The encoder at the back of a servo motor needs a lid that keeps out coolant and carries its cable receptacle. Measure from the encoder base's rim face, away from the motor.

- Base: octagon 85 across flats. A pilot 74.97 across, with a 1.5 mm O-ring, stands up 3.8; a deck 61 across stands up 4.8.
- Cover screws: M3 on a 90 circle at 55° and every 90°.
- The base's own M4 heads, 7 across, on a 91 circle at 40° and every 90°, must stay reachable.
- Inside: a 64 mm board at 14.8; its plug and wires rise to 26.3.
- Receptacle on the top side: flange 24 square on a 1 mm gasket, M2.5 screws on 19 square, back shell 12.6 across. Axis at 18, gasket seat 42.5 from the motor's axis.
- Height at most 45.
- IP67, up to 100 °C; 12,000 a year.

A cup 80 across and 31 high clears the wires by about 2 mm under a 2.5 mm roof. I die cast it in A380. The draft runs toward the open end, and a slide cores the receptacle's hole.

The 75 mm bore and the rim face are turned together, because the O-ring seals in that bore. It has a lead-in for the ring. Water outside only presses the lid on. Air sealed in at 20 °C and heated to 100 °C pushes it off, with 0.028 N/mm² over the 75 mm bore, or about 120 N. That is 30 N a screw, so four M3 screws are ample.

The rim is an octagon like the base. Four notches 8 wide leave the base's M4 heads open, so the whole encoder can be taken off with its lid on.

For the receptacle, a flat pad is blended into the round wall and milled at 42.5 mm. The wall is 8 mm thick there, so the M2.5 threads, 5.9 deep, stay blind and can't leak. The outside is painted.

CAD program (build123d, mm):

```python
"""Encoder cover."""

import functools
import math
from build123d import *

ENCODER_L = 38.2
STOCK = 0.5  # on cast faces that are machined
DRAFT, CORE_DRAFT = 1, 2.5
LEAD_IN = 0.5
THREADS = {2: (0.4, 1.6), 2.5: (0.45, 2.05), 3: (0.5, 2.5), 4: (0.7, 3.3), 5: (0.8, 4.2)}  # pitch, tap drill
CLEARANCE = {2: 2.2, 2.5: 2.8, 3: 3.4, 4: 4.5, 5: 5.5}
PLATE_ANGLE = 45
OCTAGON, OCTAGON_DIAGONAL, BASE_T, COVER_FLANGE_T = 85, 99, 7.2, 5
COVER_D, COVER_BORE, COVER_WALL, COVER_EDGE = 80, 75, 2.5, 2
COVER_H = ENCODER_L - BASE_T
BASE_PCD = 91
BASE_ANGLE = 40
COVER_PCD = 90
COVER_ANGLE = 55
COVER_NOTCH = 8
DECK_Z = 12
PAD_W, PAD_INSIDE, PAD_HOLE, PAD_TAP, PAD_BLEND = 25, 34.5, 13, 5.9, 4
SIGNAL_Z = ENCODER_L - 13
SIGNAL_HOLES = 19


def polar(radius, angle):
    return radius * math.cos(math.radians(angle)), radius * math.sin(math.radians(angle))


def circle_of(diameter, angle, count=4):
    """Places on a pitch circle."""
    return [polar(diameter / 2, angle + 360 * k / count) for k in range(count)]


def corners_of(width, length, centre=(0, 0)):
    return [(centre[0] + i * width / 2, centre[1] + j * length / 2) for i, j in ((1, 1), (-1, 1), (-1, -1), (1, -1))]


def lean(height, angle=CORE_DRAFT):
    """How far a drafted wall moves over its height."""
    return height * math.tan(math.radians(angle))


def outline(points, plane=Plane.XY):
    """A sketch through corners (x, y) or (x, y, radius)."""
    with BuildSketch(plane) as sketch:
        with BuildLine():
            Polyline([p[:2] for p in points], close=True)
        make_face()
        for radius in sorted({p[2] for p in points if len(p) > 2}):
            spots = [Vector(p[:2]) for p in points if p[2:] == (radius,)]
            fillet([v for v in sketch.vertices() if any((Vector(v) - s).length < 1e-4 for s in spots)], radius)
    return sketch.sketch


def section(points):
    """Half a section through the axis, as (radius, z), to be revolved."""
    return outline(points, Plane.XZ)


def drill_depth(size, tap_depth):
    return tap_depth + 1.5 * THREADS[size][0] + 0.1


def tapped_hole(size, depth):
    """A blind tapped hole along -Z, with the tap drill's run-out and point."""
    r, end = THREADS[size][1] / 2, drill_depth(size, depth)
    with BuildPart() as hole:
        revolve(section([(0, 0), (size / 2, 0), (size / 2, -depth), (r, -depth), (r, -end), (0, -end - 0.6 * r)]), Axis.Z)
    return hole.part


def core_pin(diameter, depth):
    """A drafted, cored hole along -Z."""
    with BuildPart() as pin:
        Cone(diameter / 2 - lean(depth, 2), diameter / 2, depth, align=(Align.CENTER, Align.CENTER, Align.MAX))
    return pin.part


def holes_at(points, z, flipped=False):
    """Places for holes that go down from z, or up from it if flipped."""
    return Locations([Location((x, y, z), (180 * flipped, 0, 0)) for x, y in points])


def octagon(z):
    with BuildSketch(Plane.XY.offset(z)) as sketch:
        Rectangle(OCTAGON, OCTAGON)
        Rectangle(OCTAGON_DIAGONAL, OCTAGON_DIAGONAL, rotation=45, mode=Mode.INTERSECT)
        fillet(sketch.vertices(), 3)
    return sketch.sketch


BASE_SCREWS = circle_of(BASE_PCD, BASE_ANGLE)
COVER_SCREWS = circle_of(COVER_PCD, COVER_ANGLE)
COVER_SEAT = DECK_Z - BASE_T
COVER_BORE_PROFILE = [(COVER_BORE / 2 + LEAD_IN, 0), (COVER_BORE / 2, LEAD_IN), (COVER_BORE / 2, COVER_SEAT)]
PAD_TOP = Plane((0, OCTAGON / 2, SIGNAL_Z - BASE_T), x_dir=(1, 0, 0), z_dir=(0, 1, 0))


def cover_room():
    """The cover's inside, with a flat behind the receptacle's pad."""
    bore, ceiling = COVER_BORE / 2 - STOCK, COVER_H - COVER_WALL
    with BuildPart() as room:
        revolve(section([(0, -STOCK), (bore + 0.1, -STOCK), (bore - lean(ceiling, 1.5), ceiling, 1.5), (0, ceiling)]), Axis.Z)
        with BuildSketch(Plane.XY.offset(COVER_H).reverse()):
            with Locations((0, lean(COVER_H - COVER_SEAT, 1.5) - PAD_INSIDE)):
                Rectangle(COVER_D, 10, align=(Align.CENTER, Align.MAX))
        extrude(amount=COVER_H - COVER_SEAT - 1, taper=1.5, mode=Mode.SUBTRACT)
    return room.part


def pad_pin(above=2):
    """The cored hole through the receptacle's pad."""
    with BuildPart() as pin:
        with Locations(PAD_TOP.offset(above)):
            add(core_pin(PAD_HOLE - STOCK + 2 * lean(above, 2), above + 12))
    return pin.part


@functools.cache
def encoder_cover_casting():
    r = COVER_D / 2
    with BuildPart() as casting:
        with BuildSketch(Plane.XY.offset(-STOCK)) as flange:
            add(octagon(0))
            for k in range(4):
                with Locations(Location(BASE_SCREWS[k], PLATE_ANGLE + 90 * k)):
                    with Locations((COVER_NOTCH / 2, 0)):
                        SlotCenterToCenter(COVER_NOTCH, COVER_NOTCH, mode=Mode.SUBTRACT)
        extrude(amount=COVER_FLANGE_T + STOCK, taper=1.5)
        revolve(section([(0, 0), (r + lean(COVER_FLANGE_T, DRAFT), 0), (r - lean(COVER_H - COVER_FLANGE_T, DRAFT), COVER_H, COVER_EDGE), (0, COVER_H)]), Axis.Z)
        # The receptacle's pad, and its blends into the cup
        with BuildSketch(Plane.XY.offset(-STOCK)):
            with Locations((0, OCTAGON / 2 + 2 * STOCK)):
                RectangleRounded(PAD_W + 1, 14, 1, align=(Align.CENTER, Align.MAX))
        extrude(amount=COVER_H + STOCK, taper=DRAFT)
        with BuildSketch() as blends:
            Circle(r + lean(COVER_FLANGE_T, DRAFT) - 0.02)
            Rectangle(PAD_W + 0.9, OCTAGON / 2, align=(Align.CENTER, Align.MIN))
            fillet([v for v in blends.vertices() if 0 < v.Y < r], PAD_BLEND)
        extrude(amount=COVER_H - COVER_EDGE, taper=DRAFT)
        add(cover_room(), mode=Mode.SUBTRACT)
        add(pad_pin(), mode=Mode.SUBTRACT)
    return casting.part


with BuildPart() as cover:
    add(encoder_cover_casting())
    revolve(section([(0, -1), (COVER_D, -1), (COVER_D, 0), *COVER_BORE_PROFILE, (0, COVER_SEAT)]), Axis.Z, mode=Mode.SUBTRACT)
    split(bisect_by=PAD_TOP, keep=Keep.BOTTOM)
    with Locations(COVER_SCREWS):
        Hole(CLEARANCE[3] / 2)
    with Locations(PAD_TOP):
        Hole(PAD_HOLE / 2, 12)
        with holes_at(corners_of(SIGNAL_HOLES, SIGNAL_HOLES), 0):
            add(tapped_hole(2.5, PAD_TAP), mode=Mode.SUBTRACT)

result = cover.part
```
